A removable wing panel slides on to a tube and must lock by itself, then come free under a gloved thumb. Design the latch, 200 a year.

Datum: the joint plane, x outward into the panel, y fore and aft, z up, mm.

The body's rib fills x −3 to 0. It has a window 9 wide from z −3.4 to 3.5, and two 2.5 screw holes at y ±11, z 0; screws come from the joint side. The panel's rib fills x 0 to 3, with a window 9 wide from z −1.6 to 3.5, and two 5.5 holes at y ±11, z 0 that take the screws' heads. Behind it 12 mm are free.

The thumb reaches up through a notch in the belly, 30 × 30, from x −3 inward; the belly's outer face is at z −12.8. Inboard there is room to x −45.

A panel of 0.25 kg flung outward at 8 g pulls with 20 N. Mud, frost and thousands of clicks are normal.

The latch is a spring, a hook and a button at once. Sintered PA12 makes them as one piece, bends many times without cracking, and needs no mould at 200 a year.

A long spring has to fit in a short space, so it folds back. Two side arms run inboard from the rib to a crossbar at x −33, and a tongue 8 wide and 3 thick returns from there through both windows.

Its barb hangs 1.4 mm below the tongue and catches 1.3 mm of the panel's rib. 20 N on that 8 mm width is 2 MPa. A ramp in front lifts it as the panel slides on, and 0.5 mm of play lets it drop in surely.

A post at x −15 carries a 26 × 26 pad, 1 mm inside the belly's face so that landings don't press it. Bending the tongue clear takes about 8 N. The feet have 1.75 mm pilot holes for thread-forming screws.

CAD program (FreeCAD, mm):

```python
"""Wing latch. x points out of the body, from the joint. A thumb lifts the pad, and with it the barb behind the panel's rib."""

import FreeCAD as App
import Part
from FreeCAD import Vector

RIB = 3
LATCH_AT, LATCH_ARM, LATCH_WIDTH, LATCH_T, LATCH_BARB, LATCH_PLAY, LATCH_SCREWS, LATCH_KEY = (105, 2), 33, 8, 3, 1.4, 0.5, 22, 15
KEY_PAD, KEY_PAD_Z, KEY_NOTCH = (26, 26), -9.8, (30, 30)   # a gloved thumb presses the pad; the latch itself comes out through the notch
PILOT = 1.75


def both(half):
    """An outline from its right half."""
    return half + [(x, -y) for x, y in half[::-1] if y]


def prism(points, direction):
    return Part.Face(Part.makePolygon(points + points[:1])).extrude(direction)


hook, low = RIB + LATCH_PLAY, -LATCH_T / 2

outline = both([(-LATCH_ARM - 5, LATCH_SCREWS / 2 - 2), (-LATCH_ARM, LATCH_SCREWS / 2 + 3), (-RIB, LATCH_SCREWS / 2 + 3), (-RIB, LATCH_SCREWS / 2 - 3),
                (-14, LATCH_SCREWS / 2 - 3), (-18, LATCH_SCREWS / 2), (-LATCH_ARM + 3, LATCH_SCREWS / 2), (-LATCH_ARM, LATCH_SCREWS / 2 - 3)])
frame = prism([Vector(x, y, low - 1) for x, y in outline], Vector(0, 0, LATCH_T + 2))

profile = [(-LATCH_ARM - 1, low), (hook, low), (hook, low - LATCH_BARB), (hook + 1, low - LATCH_BARB), (hook + 6, low + 1.2), (hook + 6, -low), (-LATCH_ARM - 1, -low)]
arm = prism([Vector(x, -LATCH_WIDTH / 2, z) for x, z in profile], Vector(0, LATCH_WIDTH, 0))

pad_z = KEY_PAD_Z - LATCH_AT[1]
key = Part.makeBox(10, LATCH_WIDTH, low - pad_z, Vector(-LATCH_KEY - 5, -LATCH_WIDTH / 2, pad_z))

pad = Part.makeBox(KEY_PAD[0], KEY_PAD[1], 1.6, Vector(-RIB - KEY_NOTCH[1] / 2 - KEY_PAD[0] / 2, -KEY_PAD[1] / 2, pad_z))
pad = pad.makeFillet(3, [e for e in pad.Edges if e.BoundBox.ZLength > 1])

latch = frame.multiFuse([arm, key, pad]).removeSplitter()
for y in (-LATCH_SCREWS / 2, LATCH_SCREWS / 2):
    latch = latch.cut(Part.makeCylinder(PILOT / 2, 8, Vector(-RIB, y, 0), Vector(-1, 0, 0)))

result = latch
Part.show(result)
```
